- Holds a solar panel and a light meter on the tilting cradle of a small tracker, both facing the same way.
- Datum: tilt axis at mid-width, y to the rear, in mm.
- Cradle, underneath: M3 screws at (±8, 2) and (±8, 12). Two upright clips, 1.8 × 13, centred on (±15.15, 7), reach 2.8 above the seat.
- Panel: 130 × 88, 36 g, centred on y = 7, on foam strips 2 thick. Its two wires start underneath at y = −5, just right of the middle, and must get down past the front.
- Light meter: board 23 × 31.5, reaching from y = 56.5 to 88, with M4 holes at (±8, 74.5). Four solder tails at 2.54 pitch, centred on y = 80, stick out below it.
- Both leads get tugged as the head moves. A hand may press 20 N anywhere on top.
- 3,000 a year.

Panel and meter need one flat face, so this is a laser-cut acrylic plate. At 3 mm thick it takes the 20 N even at the tail's end, with about 20 MPa at the tail's root, and it hides the clips, which reach 2.8 mm.

The main area is 130 × 88 mm, the panel's own size. A tail 23 mm wide runs back to y = 88, so the meter lies clear of the panel's shadow.

At the front, a notch 15 mm wide and 18 mm deep lets the panel's wires down. Its mouth is rounded to 5 mm, so that they don't rub on a sharp corner.

The tugging is answered by three 3 mm square holes. Two flank a 6 mm web for a cable tie round the meter's lead. The third leaves a 4 mm web beside the notch for the panel's pair.

The clips get slots of 3 × 13.5 mm, and a slot under the meter clears its solder tails.

The part in build123d (millimetres):

```python
"""Carrier. x and y run from the tilt axis; z = 0 is the plate's underside, 18.5 above that axis."""

from build123d import *

PLATE = 3.0  # acrylic sheet
M3_HOLE, M4_HOLE = 3.2, 4.3
GRID = 8.0
MODULE_PITCH = 2 * GRID
PITCH = 2.54
LUX_W, LUX_REAR, LUX_HEADER_Y, LUX_AT = 23.0, 13.5, 5.5, 74.5
CRADLE_AT = 7.0
CLIP_W = 13.0
CLIP_T = 1.8
CLIP_PLAY = 0.5
BOLT_X = 16.0
BOLT_Y = 10.0
PAD_W = 28.0
CARRIER_AT, CARRIER_R, NOTCH_W, NOTCH_R = 9.5, 3.0, 15.0, 5.0
NOTCH_L = 18.0
PANEL_W = 130.0
PANEL_L = 88.0
LUX_TIE_Y, LUX_WEB, PANEL_TIE_Y, PANEL_WEB = 40.0, 6.0, -27.0, 4.0  # each cable tie goes round a web of the carrier


def corners(across, along, x=0.0, y=0.0):
    return [(x + i * across / 2, y + j * along / 2) for i, j in ((-1, -1), (1, -1), (1, 1), (-1, 1))]


def row(count, x=0.0, y=0.0, pitch=PITCH):
    return [(x + (k - (count - 1) / 2) * pitch, y) for k in range(count)]


def shifted(points, by):
    return [(x + by[0], y + by[1]) for x, y in points]


MODULE_HOLES = row(2, pitch=MODULE_PITCH)
BOLTS = corners(BOLT_X, BOLT_Y, y=CRADLE_AT)
TIE_SLOTS = [*row(2, y=LUX_TIE_Y, pitch=LUX_WEB + PLATE), (NOTCH_W / 2 + PANEL_WEB + PLATE / 2, PANEL_TIE_Y)]
CLIP_X = (PAD_W + CLIP_PLAY + CLIP_T) / 2

front, tip, relief = CARRIER_AT - PANEL_L / 2, LUX_AT + LUX_REAR, 3.0
with BuildPart() as carrier:
    with BuildSketch() as outline:
        with Locations((0, CARRIER_AT)):
            Rectangle(PANEL_W, PANEL_L)
        Rectangle(LUX_W, tip, align=(Align.CENTER, Align.MIN))
        with Locations((0, front)):
            Rectangle(NOTCH_W, 2 * NOTCH_L, mode=Mode.SUBTRACT)
        mouth = [v for v in outline.vertices().group_by(Axis.Y)[0] if abs(v.X) < NOTCH_W]
        others = [v for v in outline.vertices() if v not in mouth]
        fillet(others, CARRIER_R)
        fillet([v for v in outline.vertices().group_by(Axis.Y)[0] if abs(v.X) < NOTCH_W], NOTCH_R)
        with Locations(*BOLTS):
            Circle(M3_HOLE / 2, mode=Mode.SUBTRACT)
        with Locations(*row(2, y=CRADLE_AT, pitch=2 * CLIP_X)):  # slots for the cradle's clips
            Rectangle(PLATE, CLIP_W + CLIP_PLAY, mode=Mode.SUBTRACT)
        with Locations(*TIE_SLOTS):
            Rectangle(PLATE, PLATE, mode=Mode.SUBTRACT)
        with Locations(*shifted(MODULE_HOLES, (0, LUX_AT))):
            Circle(M4_HOLE / 2, mode=Mode.SUBTRACT)
        with Locations((0, LUX_AT + LUX_HEADER_Y)):  # room for the header's tails
            SlotCenterToCenter(3 * PITCH, relief, mode=Mode.SUBTRACT)
    extrude(amount=PLATE)

result = carrier.part
```
